Please design the screw that sets the foot angle of a prosthetic leg. It doesn't turn; a motor-driven bronze nut, M12 × 1.5, moves it. I measure from the strut's upper pin, in mid-position.

The nut's thread lies from 45.4 to 56.5. The screw moves 16.1 mm up and 8.3 mm down from here, and the full nut must stay engaged. Its lower end holds a bush, 6 × 8 × 10, on a 6 mm pin at 87.8, between ears 10.4 mm apart. A rubber boot grips it from 77.5 to 79 with a 12.1 mm hole and a 1.5 mm lip.

At the top it carries a foam ring between two washers, 5 mm in all, bore 4.2 to 4.3, kept by an M3 screw. This end must stay below 31 in mid-position, to clear the housing's floor.

Each step pulls with 3.3 kN and pushes with 1.7. Damp gets in. We make 300 a year.

The load reverses at every step, so this is a fatigue part: 42CrMo4 from quenched and tempered bar, turned and nickel-plated.

The thread runs from 36.1 to about 73. Fully down it starts at 44.4, and fully up it ends at 56.9, so the nut is full at both ends. It runs out in a round groove with a 10 mm core, where the pull gives 3,300 / 78.5 mm² = 42 MPa.

Screw and eye are one piece. The end is a 14.6 mm ball with flats 10 mm apart, which leaves 0.2 mm to each ear. Beside the bush's 8 mm hole about 54 mm² are left, or 61 MPa on average; this is the smallest section, and a small radius sits at the root of each flat. In fatigue the thread is the weakest place: at the nut's lower edge the load swings by ±(3,300 + 1,700) / 2 = ±2,500 N, or ±28 MPa on the thread's stress area of 88 mm², and an M12 thread bears about ±49 MPa.

A 14 mm collar and the ball hold the boot's lip in a 12.5 mm neck. The foam and its washers slide on a 4.2 mm stem, 5 mm long, tapped for the M3 screw.

CAD program (build123d, mm):

```python
"""Lead screw. z = 0 is the strut's upper pin and z runs down the strut, so the model stands upside down, with its eye on top."""

import math
from build123d import *

TOE_UP, TOE_DOWN = 10, 19
LEAD_IN = 0.4


def turned(point, angle):
    """A point of the side view, turned so that the top goes toward the heel."""
    return tuple(Vector(*point).rotate(Axis.Z, -angle))[:2]


RELIEF_R = 1
ROOT_SLOPE = 20
PIVOT_H = 19.5
EAR_AT = (48, 11)
UPPER_PIN = (19.5, 91.5)
LOWER_PIN = turned((EAR_AT[0], EAR_AT[1] - PIVOT_H), -ROOT_SLOPE)
PIN_D = 6
BUSH_WALL = 1
EYE_BUSH_L = 10
EYE_R = 7.3
EYE_HALF = EYE_BUSH_L / 2
EYE_LEAD_IN = 0.3
STRUT_L = math.dist(UPPER_PIN, LOWER_PIN)
MOTOR_FLOOR = 14
LOWER_EYE_ROOT = 0.5
SCREW_D = 12
SCREW_RELIEF = 1.5
STEM_D = 4.2
TIP_HOLE = 12
STROKE = [round(math.dist(UPPER_PIN, turned(LOWER_PIN, angle)) - STRUT_L, 2) for angle in (-TOE_DOWN, TOE_UP)]
OVERRUN = 1
BUFFER_T = 3
BUFFER_WASHER = (4.3, 12, 1)
SCREW_TIP = MOTOR_FLOOR + OVERRUN - STROKE[0]
SCREW_START = SCREW_TIP + BUFFER_T + 2 * BUFFER_WASHER[2]
SCREW_COLLAR, SCREW_NECK, BOOT_HOLE, BOOT_LIP = 76, 77.5, 12.5, 1.5


def side(y):
    """The plane of the side view at y: a sketch's x is x, and its y is z."""
    return Plane.XZ.offset(-y)


def front(x):
    """The plane of the front view at x: a sketch's x is y, and its y is z."""
    return Plane.YZ.offset(x)


def outline(points, grow=0):
    """A polygon; a third number rounds that corner."""
    corners = [p[:2] for p in points]
    clockwise = sum(a[0] * b[1] - b[0] * a[1] for a, b in zip(corners, corners[1:] + corners[:1])) < 0
    with BuildSketch() as sketch:
        Polygon(*(corners[::-1] if clockwise else corners), align=None)
        for x, y, *radius in points:
            if radius:
                fillet(sketch.vertices().sort_by_distance((x, y, 0))[0], radius[0])
        if grow:
            offset(amount=grow)
    return sketch.sketch


def disc(diameter, *places):
    with BuildSketch() as sketch:
        with Locations(*(places or [(0, 0)])):
            Circle(diameter / 2)
    return sketch.sketch


def half_section(profile):
    """The section of a turned piece from (diameter, z) points; a third number is the radius of the arc that ends there."""
    with BuildSketch(Plane.XZ) as sketch:
        with BuildLine():
            for a, b in zip(profile[-1:] + profile[:-1], profile):
                ends = (a[0] / 2, a[1]), (b[0] / 2, b[1])
                RadiusArc(*ends, b[2]) if len(b) > 2 else Line(*ends)
        make_face()
    return sketch.sketch


def mouth(d, size=LEAD_IN):
    """The chamfer at the mouth of a hole that goes down from z = 0."""
    with BuildPart() as cutter:
        revolve(half_section([(0, -size), (d, -size), (d + 2 * size, 0), (0, 0)]), Axis.Z)
    return cutter.part


def facing(at, way):
    """A place whose z points that way."""
    return Plane(at, z_dir=way).location


def thread_relief(d, core, shoulder, radius=RELIEF_R):
    """The round groove in which a thread runs out before its shoulder."""
    runout = shoulder - radius - math.sqrt(radius ** 2 - (radius - (d - core) / 2) ** 2)
    return [(d, runout), (core, shoulder - radius, radius), (core + 2 * radius, shoulder, radius)]


def eye_waste(z, shoulder, root):
    """The two flats, each with a radius at its root, and the cross hole that turn a ball end at z into an eye."""
    past = z + math.copysign(EYE_R + 1, z - shoulder)
    with BuildPart() as waste:
        for hand in (-1, 1):
            flat = outline([(hand * EYE_HALF, shoulder, root), (hand * 2 * EYE_R, shoulder), (hand * 2 * EYE_R, past), (hand * EYE_HALF, past)])
            extrude(front(0) * flat, 2 * EYE_R, both=True)
            add(facing((0, hand * EYE_HALF, z), (0, hand, 0)) * mouth(PIN_D + 2 * BUSH_WALL, EYE_LEAD_IN))
        extrude(side(0) * disc(PIN_D + 2 * BUSH_WALL, (0, z)), EYE_HALF, both=True)
    return waste.part


SCREW_SHOULDER, SCREW_CORE, BOOT_COLLAR = SCREW_NECK + BOOT_LIP + 0.7, SCREW_D - 2, BOOT_HOLE + 1.5
SCREW_PROFILE = [(STEM_D, SCREW_TIP), (STEM_D, SCREW_START), (SCREW_CORE, SCREW_START), (SCREW_D, SCREW_START + 1), *thread_relief(SCREW_D, SCREW_CORE, SCREW_COLLAR, SCREW_RELIEF),
                 (BOOT_COLLAR, SCREW_COLLAR + 0.5), (BOOT_COLLAR, SCREW_NECK),
                 (BOOT_HOLE, SCREW_NECK), (BOOT_HOLE, SCREW_NECK + BOOT_LIP), (2 * EYE_R, SCREW_NECK + BOOT_LIP), (2 * EYE_R, STRUT_L), (0, STRUT_L + EYE_R, -EYE_R)]

with BuildPart() as screw:
    revolve(half_section([(0, SCREW_TIP), *SCREW_PROFILE]), Axis.Z)
    add(eye_waste(STRUT_L, SCREW_SHOULDER, LOWER_EYE_ROOT), mode=Mode.SUBTRACT)
    extrude(Plane.XY.offset(SCREW_TIP) * disc(3), TIP_HOLE, mode=Mode.SUBTRACT)

result = screw.part
```
